Turned by a hand knob, this nut jacks a clamp bar up from a fixed stud.
- Datum: the top of the stud's collar, 25 mm across; heights run upwards, with the clamp closed.
- Stud: stainless, M14 × 2 left-hand, threaded from 3 to 30 mm.
- Bar: 5 mm plate with a 20.4 mm hole, underside at 16 mm. A thrust washer, 20.1 × 28 × 2 mm, lies beneath it.
- When slackened, the bar must sink 6 mm and then rest, through the nut, on the collar.
- Knob: its foot is at 22 mm. Inside is a round socket at least 20.5 mm wide, then a hexagon 17.3 mm across flats from 40.5 to 52 mm. An M5 × 16 screw comes down through its 5 mm floor.
- Load: 5.2 kN in use, 8.5 kN at twice working pressure; up to 10 N m by hand.
- Steam, grease, frequent turning; 20,000 a year.

Stainless on stainless tends to seize under load, so the nut is brass, turned from bar and tapped left-handed.

The washer's underside is at 14 mm and the nut must sink 6 mm to the collar, so the flange is 8 mm thick. It is 28 mm wide, like the washer. Above it a 19.9 mm sleeve turns in the bar's hole. The sleeve hangs the load from the thread to the flange: 8.5 kN / 157 mm² = 54 MPa, which brass carries.

The thread runs from 4 to 33 mm inside the nut, and about 19 mm of it engages when the clamp is closed. Its mouth is opened to 14.5 mm for the first 4 mm, past the start of the stud's thread, so the flange can land on the collar. The bore is 36 mm deep and the stud never reaches its end.

The top 12 mm are milled to a 17 mm hexagon for the knob, with an M5 hole in the end for its screw.

The part in CadQuery (millimetres):

```python
"""Sleeve nut. z = 0 is its underside, which lies 6 mm above the top of the stud's collar when the clamp is closed."""

import math
import cadquery as cq

STUD_D = 14
STUD_PITCH = 2
SLEEVE_D, SLEEVE_L, FLANGE_D, FLANGE_H, HEX_AF, HEX_L = 19.9, 46, 28, 8, 17, 12
SLEEVE_THREAD = 33
SLEEVE_BORE = 36
MOUTH_D = 14.5
MOUTH_L = 4
KNOB_SCREW_D = 5
DRILL_POINT = 140


def tan(degrees):
    return math.tan(math.radians(degrees))


def point_h(d):
    """Height of a drill's point."""
    return d / 2 / tan(DRILL_POINT / 2)


def drilled(d, depth):
    """A blind hole with its drill's point, from z = 0 upward."""
    return (
        cq.Workplane("XZ")
        .polyline([(0, 0), (d / 2, 0), (d / 2, depth), (0, depth + point_h(d))])
        .close()
        .revolve(360, (0, 0, 0), (0, 1, 0))
    )


flange = cq.Workplane("XY").circle(FLANGE_D / 2).extrude(FLANGE_H).edges("%CIRCLE").chamfer(0.5)
sleeve = cq.Workplane("XY").circle(SLEEVE_D / 2).extrude(SLEEVE_L).faces(">Z").edges().chamfer(1)

hex_r = HEX_AF / 2 / math.cos(math.radians(30))
hex_corners = [
    (hex_r * math.cos(math.radians(a)), hex_r * math.sin(math.radians(a))) for a in range(0, 360, 60)
]
around_hex = (
    cq.Workplane("XY", origin=(0, 0, SLEEVE_L - HEX_L))
    .circle(SLEEVE_D)
    .polyline(hex_corners)
    .close()
    .extrude(HEX_L)
)

nut = (
    flange.union(sleeve)
    .cut(around_hex)
    .cut(drilled(STUD_D - STUD_PITCH, SLEEVE_BORE))
    .cut(cq.Workplane("XY").circle(STUD_D / 2).extrude(SLEEVE_THREAD))
    .cut(drilled(MOUTH_D, MOUTH_L))  # it passes the thread's run-out, so that the flange lands on the stud's collar
    .cut(cq.Workplane("XY").circle(KNOB_SCREW_D / 2).extrude(SLEEVE_L))
)

result = nut
```
